A 10 mm gear motor in a linear drive needs a cover that also carries the drive's rear end. All positions are in mm behind the cover's front end.

In front, a bronze coupling offers a shoulder at 0 and a male M11 x 0.5 thread from 1 to 7. The gear motor is screwed into this coupling, and its body fills 7 to 45.5. An outer sleeve, 12.7 mm inside, is bonded over the cover from 18.5 to 49.5; a round circuit board stands at 51.7.

A flat cable, 0.12 mm thick and about 2 mm wide, arrives from the front along the outside, under a film cover curved to 12.7 mm diameter. It has to get inside behind the motor.

The worst load is a careless 40 N sideways push at 65.7. No thrust from the drive comes here. The rate is 900 a year.

The space between motor and sleeve is only 1.35 mm all round, and it has to hold the wall, the thread and the cable. A turned tube of 6061-T6, black anodised, uses it best.

The outside is 12.66 mm, a slip fit in the sleeve with room for adhesive, and the bore of 10.5 mm clears the motor by 0.25. The tube is 49.5 mm long. The M11 x 0.5 thread runs 8 mm deep, so the coupling's shoulder seats before the thread runs out.

A milled flat 6.05 mm from the axis carries the cable, 0.28 mm below the surface. It ends in a slot 3.2 x 2 mm at 46.7, just behind the motor.

Where the flat crosses the thread, only 0.55 mm of wall remains; this is the weak spot. The 40 N push gives 2.6 N m there, or about 31 MPa in the full ring and somewhat more at the flat, which 6061-T6 bears.

The model, in build123d:

```python
"""Motor housing."""

from build123d import *

BREAK = 0.3  # broken edges
STROKE = 12.0
TUBE_D = 12.7
BAND_AT = 46.5
BAND_L = 2.5
HOUSING_AT, HOUSING_END = BAND_AT + BAND_L, 98.5
HOUSING_L = HOUSING_END - HOUSING_AT
SLIP = 0.04
FINE = 0.5
BARREL_END = 6.3
OVERRUN = 1.3
COLLAR_AT = BARREL_END + STROKE + OVERRUN
COLLAR_L = 6.6
COLLAR_END = COLLAR_AT + COLLAR_L
STOP_AT = COLLAR_END + OVERRUN
END_ROOM, PIN_HELD = 0.4, 2.2
DRIVE_AT = STOP_AT + END_ROOM
PIN_AT = DRIVE_AT + PIN_HELD + STROKE + OVERRUN
TAIL_END = PIN_AT + 1.8
DRIVE_HUB_L = 5.0
DRIVE_DEEP = TAIL_END + OVERRUN + END_ROOM - DRIVE_AT
DRIVE_L = DRIVE_DEEP + DRIVE_HUB_L
JOURNAL_OUT = 0.4
GEAR_NOSE_L = 3.7
GEAR_AT = DRIVE_AT + DRIVE_L + JOURNAL_OUT + GEAR_NOSE_L
HOUSING_THREAD = 11.0
HOUSING_D, HOUSING_BORE, HOUSING_TAPPED = TUBE_D - SLIP, HOUSING_THREAD - FINE, GEAR_AT - HOUSING_AT + 2 * FINE
FLAT_X, FEED_AT, FEED_L, FEED_W = 6.05, 95.7, 2.0, 3.2  # the way of the flat cable, and the slot through which it goes inside


def half_section(points):
    """The half section of a turned piece, from (diameter, z) points."""
    with BuildSketch(Plane.XZ) as section:
        Polygon(*[(d / 2, z) for d, z in points], align=None)
    return section.sketch


def cable_flat(z0, z1):
    """The flat under the cover strip, on which the flat cable lies."""
    with Locations((FLAT_X, 0, z0)):
        Box(TUBE_D, TUBE_D, z1 - z0, align=(Align.MIN, Align.CENTER, Align.MIN), mode=Mode.SUBTRACT)


def side_plane(x, z):
    """A sketch plane that faces the cover strip, its x along the actuator."""
    return Plane(origin=(x, 0, z), x_dir=(0, 0, 1), z_dir=(1, 0, 0))


with BuildPart() as housing:
    revolve(half_section([
        (HOUSING_THREAD, BREAK / 2), (HOUSING_THREAD + BREAK, 0), (HOUSING_D, 0), (HOUSING_D, HOUSING_L), (HOUSING_BORE, HOUSING_L),
        (HOUSING_BORE, HOUSING_TAPPED), (HOUSING_THREAD, HOUSING_TAPPED)]), Axis.Z)
    cable_flat(0, FEED_AT - HOUSING_AT)
    with BuildSketch(side_plane(0, FEED_AT - HOUSING_AT)):
        SlotOverall(FEED_W, FEED_L, rotation=90)
    extrude(amount=TUBE_D, mode=Mode.SUBTRACT)

result = housing.part
```
